- Middle gear of a four-stage drive for a floor robot's wheel; two drives per robot, so 100,000 a year.
- Runs loose on a fixed 2 mm steel pin, at about 890 rpm.
- Heights start at the lower faces of its two neighbours. Free height on the pin: -0.15 to 9.25.
- Driven by a 14-tooth acetal pinion, module 0.5, shift +0.3, 12.5 away, at heights 3.5 to 9. Stage ratio 36:14.
- Drives a 42-tooth acetal wheel, module 0.6, shift -0.3, 16.2 away, at heights 0 to 3.5. Stage ratio 42:12.
- Pressure angle 20°.
- Torque 0.015 N·m, 0.059 when the wheel jams.
- Greased for life in a closed case; no setting of play at assembly.

Both neighbours are acetal, so this one is moulded in PA6: unlike plastics wear better on each other.

The centre distances fix the teeth: a 36-tooth wheel of module 0.5 and a 12-tooth pinion of module 0.6, in one piece so that no joint carries torque. The pinion is shifted by +0.3 to thicken its roots, the wheel by -0.3 to match its mate. All teeth are thinned by 0.12 module, which gives play without setting.

The pinion fills heights 0 to 4.5 and the wheel 4.5 to 8. That leaves 1 mm between this wheel and the 42-tooth one, which it overlaps in plan. In a jam the pinion's teeth carry 0.059/0.0036 = 16 N.

The bore is 2.12 mm, for a running fit on the pin. The weak spot is length: with the wheel's face as its end, 8 mm in 9.4 mm of room would let the gear float 1.4 mm, and at worst the pinion would mesh on about 2 mm of face. That is too little in a jam: 0.059/0.00435 = 13.6 N at a tooth's tip, 1.3 mm above a root 0.93 mm thick, gives 6 × 13.6 × 1.3/(2.1 × 0.93²) = 58 MPa, and moist PA6 yields at about 45.

So the gear has a collar on the wheel's upper face, 5 mm across, from height 8 to 9, with the bore running through. The float is then 0.4 mm, the pinion keeps at least 3.1 mm of face, and the stress falls to 6 × 13.6 × 1.3/(3.1 × 0.93²) = 40 MPa, just under yield.

The model, in CadQuery:

```python
"""Second gear."""

from math import acos, cos, degrees, pi, radians, sin, tan
import cadquery as cq

DRAFT = 1.0
WHEEL_STAGES = [(0.5, 12, 26), (0.5, 14, 36), (0.6, 12, 42), (0.7, 13, 38)]  # module, pinion, wheel
SHIFT, THINNING = 0.3, 0.12  # profile shift; each tooth is thinned by this, in modules
PIN = (2, 14)


def polar(angle, radius):
    return radius * cos(radians(angle)), radius * sin(radians(angle))


def teeth(plane, module, count, shift=0.0, gap_behind=False):
    """Involute teeth of 20 degrees, with a tooth on +x, or with a gap on -x."""
    angle, pitch = radians(20), module * count / 2
    base, tip, root = pitch * cos(angle), pitch + module * (0.95 + shift), pitch - module * (1.25 - shift)

    def half(r):
        roll = acos(min(base / r, 1))
        return degrees((pi / 2 + 2 * shift * tan(angle) - THINNING) / count + tan(angle) - angle - tan(roll) + roll)

    start = max(base, root) if count < 20 else root
    flank, profile = (start, (start + tip) / 2, tip), plane
    for k in range(count):
        middle = 360 * k / count + (180 + 180 / count) * gap_behind
        rise, fall = [polar(middle - half(r), r) for r in flank], [polar(middle + half(r), r) for r in flank[::-1]]
        foot, heel = polar(middle - half(root), root), polar(middle + half(root), root)
        profile = profile.lineTo(*foot) if k else profile.moveTo(*foot)
        if start > root:
            profile = profile.lineTo(*rise[0])
        profile = profile.threePointArc(*rise[1:]).lineTo(*fall[0]).threePointArc(*fall[1:])
        if start > root:
            profile = profile.lineTo(*heel)
    return profile.close()


def wheel_teeth(plane, stage):
    return teeth(plane, stage[0], stage[2], -SHIFT, gap_behind=True)


def pinion_teeth(plane, stage):
    return teeth(plane, stage[0], stage[1], SHIFT)


HIGH, GEAR_LENGTH = 4, 9
COLLAR_D = 5

# a wheel and the next stage's pinion in one piece, loose on a 2 mm pin
driven, driving = WHEEL_STAGES[1:3]
wheel = wheel_teeth(cq.Workplane("XY").workplane(offset=HIGH + 0.5), driven).extrude(3.5)
pinion = pinion_teeth(cq.Workplane("XY"), driving).extrude(HIGH + 0.5)

# a collar limits the float, so that the pinion keeps its face in mesh
collar = (
    cq.Workplane("XY")
    .workplane(offset=HIGH + 4)
    .circle(COLLAR_D / 2)
    .extrude(GEAR_LENGTH - HIGH - 4, taper=DRAFT)
)

second = (
    wheel.union(pinion)
    .union(collar)
    .faces(">Z")
    .workplane(origin=(0, 0, 0))
    .hole(PIN[0] + 0.12)
)

result = second
```
